- Closes the white body of a small wall-mounted robot. No screws may show, and the factory must be able to take it off again.
- Datum: the seam plane, body centre; sizes in mm. The body is 37 square outside with 7.5 corners. Its opening is 34 square with 5 corners, and its walls lean in 1.4° going down.
- Catches in the body, each 3.5 wide: four pockets 0.25 deep with 30° roofs, 6.5 below the seam (front wall y ±7, side walls x 7), and two square ledges 18.5 below (side walls, x 0), 0.4 deep.
- Openings in the body for taking the lid off: under each square ledge a window, 1 x 3.5, runs down through the underside and takes a pin; the rear seam has a notch for a blade, 6 wide and 0.6 high, at y −8.5.
- Circuit board: 1.7 to 2.5 below the seam, front edge at x −13.3. Its tallest part stands 0.5 above the seam.
- A charging plug pushes the board toward −x with up to 20 N, which this part must take.
- Room above the seam: 6.
- Dry rooms, 0 to 40 °C. 60,000 a year.

White ABS, injection moulded, matches the body and bends enough for snaps. The lid is 2.7 mm high; its ceiling lies 1.1 mm above the seam and clears the tallest part by 0.6 mm.

Two kinds of snap share the work. Four short hooks with 30° ramps hold the seam shut and let go when prised. Passing the wall bends each by 0.23 mm over 5.7 mm: 1.5 × 1.06 × 0.23 / 5.7² = 1.1% strain. Two long legs lock under the square ledges. They bend 0.4 mm over 17.4 mm, only 0.3%, so they can be 1.6 mm thick at the root. Prising alone does not free them: to take the lid off, 0.8 mm pins are pushed up through both windows, where they ride up the legs' ramps and bend the legs clear of the ledges (about 0.6% strain). A blade in the rear notch then prises the hooks out.

A lip 1.2 mm deep centres the lid with 0.1 mm of play.

For the plug's push, two ribs run from the front lip to 0.1 mm from the board's edge. At 10 N each on 1 x 0.8 mm they see about 12 MPa.

CAD program (FreeCAD, mm):

```python
"""Lid."""

import math

import FreeCAD as App
import Part
from FreeCAD import Vector

DRAFT = 0.6  # degrees, on ribs, bosses and small mouldings
LEAD_IN = 0.3
HEIGHT = 28  # wall to top of the lid
WIDTH = 37  # over the flats, at the seam
SEAM_Z = 25.3
SEAM_R = 7.5  # corner radius at the seam
SHELL_DRAFT = 1.4  # degrees
WALL = 1.5
ROOM_R = 5  # inside corner radius at the seam
ROOM_W = WIDTH - 2 * WALL
RIB_T = 1
LID_H = HEIGHT - SEAM_Z
LID_LAND = 0.15
SHOULDER_W, SHOULDER_H, SHOULDER_R = 2, 1.8, 4
RIM_R = 1  # edge of the raised panel
RECESS_W, RECESS_R, RECESS_DEPTH = 30.4, 4.5, 0.3
LID_WALL, LID_INNER_R = 1.3, 0.8
CEILING = LID_H - RECESS_DEPTH - LID_WALL
LIP_PLAY, LIP_T, LIP_H = 0.1, 1.1, 1.2
HOOK_W, HOOK_L, HOOK_TAPER, HOOK_AT = 3, 8, 1.5, 7  # four ramped hooks, well clear of the stiff corners, hold the lid down on its seam
BARB, BARB_L, BARB_LAND = 0.25, 1.5, 0.3
CATCH_ANGLE = 30
LATCH_X, LATCH_Z, LATCH_ROOT_T, LATCH_BARB = 0, 6.8, 1.6, 0.45  # two long legs lock it, under square ledges
LATCH_PLAY, LATCH_LIFT, LATCH_RAMP_L, LATCH_TIP_T = 0.05, 0.15, 1.9, 0.4  # the ramp spans the whole window
STOP_Y, STOP_PLAY, STOP_DROP = 10.6, 0.1, 3.2  # two ribs in front of the board back it against a plug's push
BOARD_W = 30
BOARD_REAR = 16.7
CORNER = WIDTH / 2 - SEAM_R  # the pillow's corners turn about (CORNER, CORNER)
BOARD_FRONT = BOARD_REAR - BOARD_W
Z_AXIS = Vector(0, 0, 1)


def tan(degrees):
    return math.tan(math.radians(degrees))


def lean(z):
    """How far the shell's walls have drawn in at height z."""
    return (SEAM_Z - z) * tan(SHELL_DRAFT)


def pillow(profile, corner, bottom, top):
    """A half profile (radius, height), carried round a square whose corners turn about (corner, corner)."""
    section = profile.translated(Vector(corner, corner, 0))
    turned = section.revolve(Vector(corner, corner, 0), Z_AXIS, 90)
    side = section.extrude(Vector(0, -2 * corner, 0))
    body = Part.makeBox(2 * corner, 2 * corner, top - bottom, Vector(-corner, -corner, bottom))
    quarters = [s.rotated(Vector(0, 0, 0), Z_AXIS, angle) for angle in (0, 90, 180, 270) for s in (turned, side)]
    return body.multiFuse(quarters).removeSplitter()


def rounded_square(width, radius, z):
    """A level square wire with rounded corners."""
    half = width / 2
    c = half - radius
    m = c + radius * math.sqrt(0.5)
    edges = []
    for angle in (0, 90, 180, 270):
        turn = App.Rotation(Z_AXIS, angle)
        a, b, mid, end = [turn.multVec(Vector(x, y, z)) for x, y in ((half, -c), (half, c), (m, m), (c, half))]
        edges += [Part.LineSegment(a, b).toShape(), Part.Arc(b, mid, end).toShape()]
    return Part.Wire(edges)


def drafted_square(width, radius, z, height, draft):
    """A rounded square that draws in from z over a signed height."""
    inset = abs(height) * tan(draft)
    return Part.makeLoft([rounded_square(width, radius, z),
                          rounded_square(width - 2 * inset, radius - inset, z + height)], True, True)


def drafted_block(x_min, x_max, width, z, height, draft):
    """A block, centred on y = 0, that draws in from z over a signed height."""
    wires = []
    for level, inset in ((z, 0), (z + height, abs(height) * tan(draft))):
        x0, x1, y = x_min + inset, x_max - inset, width / 2 - inset
        wires.append(Part.makePolygon([Vector(x0, -y, level), Vector(x1, -y, level), Vector(x1, y, level),
                                       Vector(x0, y, level), Vector(x0, -y, level)]))
    return Part.makeLoft(wires, True, True)


def side_planes(x, z):
    """Two level placements, their x pointing out through the side walls."""
    return [App.Placement(Vector(x, 0, z), App.Rotation(Z_AXIS, side * 90)) for side in (-1, 1)]


def hook_planes(z):
    """One level placement for each of the lid's hooks, its x pointing out through the wall."""
    front = [App.Placement(Vector(0, side * HOOK_AT, z), App.Rotation(Z_AXIS, 180)) for side in (-1, 1)]
    return front + side_planes(HOOK_AT, z)


def board_stop():
    """A rib that runs from the lid's front lip to the board's edge."""
    front, rear = LIP_PLAY + LIP_T / 2 - ROOM_W / 2, BOARD_FRONT - STOP_PLAY
    stop = drafted_block(front, rear, RIB_T, -STOP_DROP, STOP_DROP + CEILING, -DRAFT)
    toe = Vector(rear, 0, -STOP_DROP)
    return stop.makeChamfer(2 * LEAD_IN, [e for e in stop.Edges if (e.CenterOfMass - toe).Length < 0.001])


def leg(points):
    """A profile (x, z) extruded to both sides of y = 0."""
    corners = [Vector(x, -HOOK_W, z) for x, z in points]
    return Part.Face(Part.makePolygon(corners + corners[:1])).extrude(Vector(0, 2 * HOOK_W, 0))


def lid_latch():
    """A leg that follows the wall down to its ledge."""
    catch = LATCH_Z - LATCH_LIFT - SEAM_Z
    tip = catch - BARB_LAND - LATCH_RAMP_L
    top, outer, inner = hook_face(LIP_H), ROOM_W / 2 - lean(LATCH_Z) - LATCH_PLAY, ROOM_W / 2 - LIP_PLAY - LATCH_ROOT_T
    toe = inner + (CEILING - tip) * tan(DRAFT)
    latch = leg([(inner, CEILING), (toe, tip), (toe + LATCH_TIP_T, tip), (outer + LATCH_BARB, catch - BARB_LAND),
                 (outer + LATCH_BARB, catch), (outer, catch), (top, -LIP_H), (top - LIP_T / 2, CEILING)])
    return latch.common(drafted_block(outer - 2 * LIP_T, outer + 2 * LIP_T, HOOK_W, CEILING, tip - CEILING, DRAFT))


def hook_face(depth):
    """A hook's outer face, that far below the seam."""
    return ROOM_W / 2 - LIP_PLAY - LIP_H * tan(SHELL_DRAFT) - (depth - LIP_H) * tan(DRAFT)


def lid_hook():
    inner = ROOM_W / 2 - LIP_PLAY - LIP_T + LIP_H * tan(DRAFT)
    catch = HOOK_L - BARB_L
    crest = catch + BARB / tan(CATCH_ANGLE)
    hook = leg([(inner, -LIP_H), (inner + (HOOK_L - LIP_H) * tan(HOOK_TAPER), -HOOK_L), (hook_face(HOOK_L), -HOOK_L),
                (hook_face(catch) + BARB, -crest - BARB_LAND), (hook_face(catch) + BARB, -crest),
                (hook_face(catch), -catch), (hook_face(LIP_H), -LIP_H)])
    middle = hook_face(0)
    return hook.common(drafted_block(middle - 2 * LIP_T, middle + 2 * LIP_T, HOOK_W, -LIP_H, -HOOK_L, DRAFT))


def outside_profile():
    """Half the lid's outer section: land, shoulder, rim and top."""
    land = Vector(SEAM_R, 0, LID_LAND)
    step = Vector(SEAM_R - SHOULDER_W, 0, SHOULDER_H)
    crown = Vector(step.x - RIM_R, 0, LID_H)
    # the shoulder bulges outwards
    chord = step - land
    sagitta = SHOULDER_R - math.sqrt(SHOULDER_R**2 - (chord.Length / 2) ** 2)
    shoulder_mid = (land + step) * 0.5 + Vector(chord.z, 0, -chord.x) * (sagitta / chord.Length)
    # the rim leaves the top level
    drop = LID_H - SHOULDER_H
    rim = (RIM_R**2 + drop**2) / (2 * drop)
    half = math.atan2(RIM_R, rim - drop) / 2
    rim_mid = Vector(crown.x + rim * math.sin(half), 0, LID_H - rim + rim * math.cos(half))
    outline = Part.makePolygon([crown, Vector(0, 0, LID_H), Vector(0, 0, 0), Vector(SEAM_R, 0, 0), land])
    return Part.Face(Part.Wire(outline.Edges + [Part.Arc(land, shoulder_mid, step).toShape(),
                                                Part.Arc(step, rim_mid, crown).toShape()]))


def inside_profile():
    """Half the lid's inner section, rounded under the ceiling."""
    r = ROOM_R - LIP_PLAY - LIP_T
    slope = math.atan2(CEILING, RIM_R)
    x = r - RIM_R - LID_INNER_R * math.tan(slope / 2)
    start, mid, end = [Vector(x + LID_INNER_R * math.sin(a), 0, CEILING - LID_INNER_R + LID_INNER_R * math.cos(a))
                       for a in (0, slope / 2, slope)]
    outline = Part.makePolygon([start, Vector(0, 0, CEILING), Vector(0, 0, -LIP_H),
                                Vector(r + LIP_H * tan(DRAFT), 0, -LIP_H), Vector(r, 0, 0), end])
    return Part.Face(Part.Wire(outline.Edges + [Part.Arc(end, mid, start).toShape()]))


lip = ROOM_W / 2 - LIP_PLAY
lid = pillow(outside_profile(), CORNER, 0, LID_H)
lid = lid.cut(drafted_square(RECESS_W, RECESS_R, LID_H, -RECESS_DEPTH, 45))
lid = lid.fuse(drafted_square(2 * lip, ROOM_R - LIP_PLAY, 0, -LIP_H, SHELL_DRAFT)).removeSplitter()
lid = lid.cut(pillow(inside_profile(), ROOM_W / 2 - ROOM_R, -LIP_H, CEILING))

hook, latch, stop = lid_hook(), lid_latch(), board_stop()
fittings = [hook.transformed(place.toMatrix()) for place in hook_planes(0)]
fittings += [latch.transformed(place.toMatrix()) for place in side_planes(LATCH_X, 0)]
fittings += [stop.translated(Vector(0, y, 0)) for y in (-STOP_Y, STOP_Y)]

result = lid.multiFuse(fittings).removeSplitter()
Part.show(result)
```
